- Keeps grinding dust and splashes out of a robot's electrical box, between the box's machined back and a cast cover.
- Datum: centre of the cover's rim, which is 292 x 136 mm with 8 mm corners.
- Cover wall at the rim: 4.5 mm. Box opening: 240 x 108 mm, on the same centre.
- Four M6 screws at ±136, ±58 mm. Each passes through a steel spacer 12 mm across, which holds the faces exactly 1 mm apart.
- Two earth terminals, 11 mm across, sit on the box's face 130 mm to one side of the centre, one 22 mm above it and one 18 mm below, inside the rim. They must stay on bare metal.
- The cover comes off for service and goes back on the same seal.
- 400 a year, indoors.

The gap is fixed at 1 mm by the spacers, so the seal must be thicker than that and give way evenly. Closed-cell EPDM foam 1.5 mm thick is squeezed by a third. It needs little screw force, doesn't soak up water and springs back after service. A solid rubber sheet would need far more force between screws 272 mm apart.

The strip is 7.5 mm wide, 3 mm more than the cover's wall, so a cover set slightly off still lands on foam. It ends 3 mm short of the earth terminals.

At the corners the strip swells to a 13 mm radius round each screw, trimmed to the rim's outline. The 12 mm holes fit the spacers and hold the gasket in place during assembly. That leaves 4 mm of foam between hole and outer edge. One flat cut from sheet makes it.

The model, in build123d:

```python
"""Base gasket, drawn flat and not yet squeezed: x runs across the box and y up it, and the centre of the cover's rim lies at (0, 90)."""

import functools
import math
from typing import NamedTuple
from build123d import *

RIGHT = (1, 0, 0)
BACK = (0, 1, 0)
UP = (0, 0, 1)
CUT = Mode.SUBTRACT


def facing(way, point=(0, 0, 0)):
    """The place at a point whose z looks that way."""
    return Plane(point, x_dir=BACK if abs(Vector(way).X) > 0.9 else RIGHT, z_dir=way).location


def grid(us, vs):
    return [(u, v) for u in us for v in vs]


def rect(u0, u1, v0, v1, radius=0):
    return [(u0, v0, radius), (u1, v0, radius), (u1, v1, radius), (u0, v1, radius)]


def spot(way, level, u, v):
    """A point at a level on the axis of that way; u and v are the other two of x, y, z."""
    return Vector(level, u, v) if way[0] else Vector(u, level, v) if way[1] else Vector(u, v, level)


class Screws(NamedTuple):
    """A set of screws: the tapped face lies at level on the link, and the heads bear a grip further along way."""
    d: int
    length: int
    grip: float
    link: Location
    way: tuple
    level: float
    points: list

    def places(self, lift=0.0, seen_from=Location()):
        return [seen_from.inverse() * self.link * facing(self.way, spot(self.way, self.level, *p)) * Pos(0, 0, lift) for p in self.points]


GASKET_SHEET, SPACER = 1.5, {4: 8, 6: 12}  # closed-cell foam, squeezed by a third down to a shim ring DIN 988 on each screw
MOUNT_HEIGHT = 1030
FOOT = Pos(0, 0, MOUNT_HEIGHT)
BOX_BACK = 283
BASE_COVER = rect(-146, 146, 22, 158, 8)
COVER_WALL = 4.5
BASE_COVER_SCREWS = Screws(6, 20, 12, FOOT, BACK, BOX_BACK, grid((-136, 136), (32, 148)))


def outline(corners, place=lambda u, v: Vector(u, v)):
    """A face inside corners that are rounded by their radii."""
    turns = []
    for before, corner, after in zip(corners[-1:] + corners[:-1], corners, corners[1:] + corners[:1]):
        here, radius = place(*corner[:2]), sum(corner[2:])
        a, b = (place(*before[:2]) - here).normalized(), (place(*after[:2]) - here).normalized()
        half = math.acos(max(-1, a.dot(b))) / 2
        run = radius / math.tan(half)
        turns.append([here + a * run, here + (a + b).normalized() * (radius / math.sin(half) - radius), here + b * run] if radius else [here])
    edges = []
    for turn, following in zip(turns, turns[1:] + turns[:1]):
        edges += [Edge.make_three_point_arc(*turn)] if len(turn) > 1 else []
        edges.append(Edge.make_line(turn[-1], following[0]))
    return Face(Wire(edges))


def sketch(corners, way=UP, level=0.0):
    return outline(corners, functools.partial(spot, way, level))


def inset(corners, by):
    """The same outline, moved inward."""
    points = [Vector(*c[:2]) for c in corners]
    sense = math.copysign(1, sum(a.cross(b).Z for a, b in zip(points, points[1:] + points[:1])))
    moved = []
    for before, here, after, corner in zip(points[-1:] + points[:-1], points, points[1:] + points[:1], corners):
        a, b = (here - before).normalized(), (after - here).normalized()
        point = here + Vector(-(a + b).Y, (a + b).X) * (sense * by / (1 + a.dot(b)))
        radius = sum(corner[2:])
        moved.append((point.X, point.Y, radius and max(radius - by * math.copysign(1, a.cross(b).Z * sense), 1)))
    return moved


def gasket(corners, screws, lug, *gaps):
    with BuildPart() as seal:
        with BuildSketch():
            add(sketch(corners))
            add(sketch(inset(corners, COVER_WALL + 3)), mode=CUT)
            with Locations(*screws.points):
                Circle(lug)
                Circle(SPACER[screws.d] / 2, mode=CUT)
            add(sketch(corners), mode=Mode.INTERSECT)
            for gap in gaps:
                add(sketch(gap), mode=CUT)
        extrude(amount=GASKET_SHEET, dir=UP)
    return seal.part


result = gasket(BASE_COVER, BASE_COVER_SCREWS, 13)
```
